Inside a small servo motor's resin body, a liner must hold the wound stack, centre both end brackets and lead heat to them. Datum: the front bracket's face, z = 0.

- Stack: steel, 35.05 mm outside, z = 5.5 to 35.5. It must stay gripped at 120 °C, and be earthed.
- Bracket spigots: 34.38 mm in front, 34.98 mm behind, each 1.5 mm long. The rear bracket's face is at z = 45.
- Tie screws clamp the brackets on it with about 4 kN in all.
- The resin body is moulded round it. Key flutes in the body's corners come within 19.1 mm of the axis, and resin must cover the metal there.
- Leads leave at one side through a resin-lined opening, 16.2 mm across by 6.4 mm along the axis, centred at z = 39. The lining is 1 mm thick.
- 6,000 a year.

The flutes leave little room outside the stack, so the tube is 36.6 mm across. That gives a 0.8 mm wall over the stack and about 0.8 mm of resin at the flutes. Aluminium carries the heat, and drawn 6063 tube needs little turning.

The 35 mm bore is 0.05 mm under the stack. At 120 °C aluminium outgrows steel by about 0.04 mm here, so only 0.01 mm of grip remains, and an ordinary H7 bore, up to 0.025 mm over size, would lose it. Stacks must therefore be measured, and each jacket bored 0.05 to 0.065 mm under its own stack. For a 35.05 mm stack that is 34.985 to 35.00 mm, which still lets the rear spigot in. Warmed to 130 °C, the bore opens by 0.09 mm and drops over the cold stack.

In front the bore steps down to 34.4 mm. The step stops the stack at z = 5.5 and the smaller bore centres the front bracket. All these seats are bored in one pass, so they share an axis.

The rear end face, inside its chamfer, is only 0.5 mm wide. Over the window only a strip 1.8 mm high backs it, too limp to carry its share, so 47 of its 57 mm² count. The ties press these with 4,000 / 47 = 85 MPa, which the alloy bears. The window is milled last, 18.2 by 8.4 mm, to leave room for the lining.

The model, in CadQuery:

```python
"""Stator jacket. The metal inside the resin body. Its bore centres the stack and both brackets; it earths the stack, takes its heat to the brackets, and bears the ties' load."""

import cadquery as cq

EDGE = 0.3  # chamfer of small seats and plain edges
BODY_L = 45
JACKET_D, JACKET_BORE, JACKET_FRONT_BORE, JACKET_WINDOW_R, LINING_T = 36.6, 35, 34.4, 2, 1
CORE_START = 5.5
OUTLET_AT = 39
WINDOW_W = 6.4
WINDOW_H = 16.2


def jacket_window():
    return (
        cq.Workplane("YZ")
        .center(0, OUTLET_AT)
        .rect(WINDOW_H + 2 * LINING_T, WINDOW_W + 2 * LINING_T)
        .extrude(-JACKET_D)
        .edges("|X")
        .fillet(JACKET_WINDOW_R)
    )


jacket = (
    cq.Workplane("XZ")
    .polyline([
        (JACKET_FRONT_BORE / 2 + EDGE, 0),
        (JACKET_D / 2, 0),
        (JACKET_D / 2, BODY_L),
        (JACKET_BORE / 2 + EDGE, BODY_L),
        (JACKET_BORE / 2, BODY_L - EDGE),
        (JACKET_BORE / 2, CORE_START),
        (JACKET_FRONT_BORE / 2, CORE_START),
        (JACKET_FRONT_BORE / 2, EDGE),
    ])
    .close()
    .revolve(360, (0, 0, 0), (0, 1, 0))
    .cut(jacket_window())
)

result = jacket
```
